- Job: fill the gap on one side of a dovetail slide and take up its play, now and after wear. One design serves both slides of a small CNC lathe: 400 a year.
- The gap: both flanks lean the same way at 55 degrees to the sliding plane, 7 mm high, with a roof 7.2 mm above that plane. Measured level, it is 7.4 mm wide at the slide's end face and narrows by 2 degrees along its length. One slide is 92 mm long, the other 101.6.
- Retention: a 2.4 mm wire, 11 mm outside the wide end. On one slide it lies across the gap, 3.2 mm above the sliding plane. On the other it stands upright from that plane and ends 4.5 mm up. The wire can be moved 8 mm inward and 5 mm outward.
- Load: 150 N across the slide, while it moves at up to 10.6 mm/s.
- Little oil, some chips.

A wedge turns lengthwise movement into clearance. At 2 degrees, the wire's 8 mm inward closes the slide by 0.28 mm, and its 5 mm outward frees it by 0.17 mm.

I mill the strip from acetal, which slides on aluminium with little oil. The load allows it: 150 N over about 91 x 7 mm of flank is under 0.3 MPa.

It is 108 mm long and tapers from 8 to 4.2 mm. With 17 mm outside the slide, 91 mm carry. Both flanks lean the same way at 55 degrees, and the two sharp edges end in small lands. The underside stands 0.1 mm clear of the sliding plane, so the strip bears on its flanks only.

A slot 2.5 wide and 4.7 high, 6 mm from the thick end, takes the wire whether it lies or stands. The wire therefore holds the gib both ways.

The part in CadQuery (millimetres):

```python
"""Gib. y runs inward from the thick end, which lies 17 mm outside the slide's end face; z runs up from the sliding plane."""

import math
import cadquery as cq

FLANK = 55
LEAN = 1 / math.tan(math.radians(FLANK))
WAY_H = 7
WAY_LAND = 0.6
GIB_L = 108
GIB_W = 8
GIB_TAPER = 2
GIB_LIFT = 0.1
GIB_SLOPE = math.tan(math.radians(GIB_TAPER))
GIB_SLOT_Y, GIB_SLOT_W, GIB_SLOT_H = 6, 2.5, 4.7  # takes the wire


def gib_width(along):
    return GIB_W - along * GIB_SLOPE


def gib_section(width):
    """A parallelogram that leans with the flanks, with a land on both sharp edges."""
    low, high = GIB_LIFT, WAY_H
    return [(-WAY_LAND * LEAN, low), (-WAY_LAND * LEAN, WAY_LAND), (-high * LEAN, high),
            (-width - (high - WAY_LAND) * LEAN, high), (-width - (high - WAY_LAND) * LEAN, high - WAY_LAND), (-width - low * LEAN, low)]


gib = (
    cq.Workplane("XZ")
    .polyline(gib_section(gib_width(0))).close()
    .workplane(offset=-GIB_L)
    .polyline(gib_section(gib_width(GIB_L))).close()
    .loft()
)
slot = (
    cq.Workplane("XY", origin=(0, GIB_SLOT_Y, 0))
    .box(4 * GIB_W, GIB_SLOT_W, GIB_SLOT_H, centered=(True, True, False))
)

result = gib.cut(slot)
```
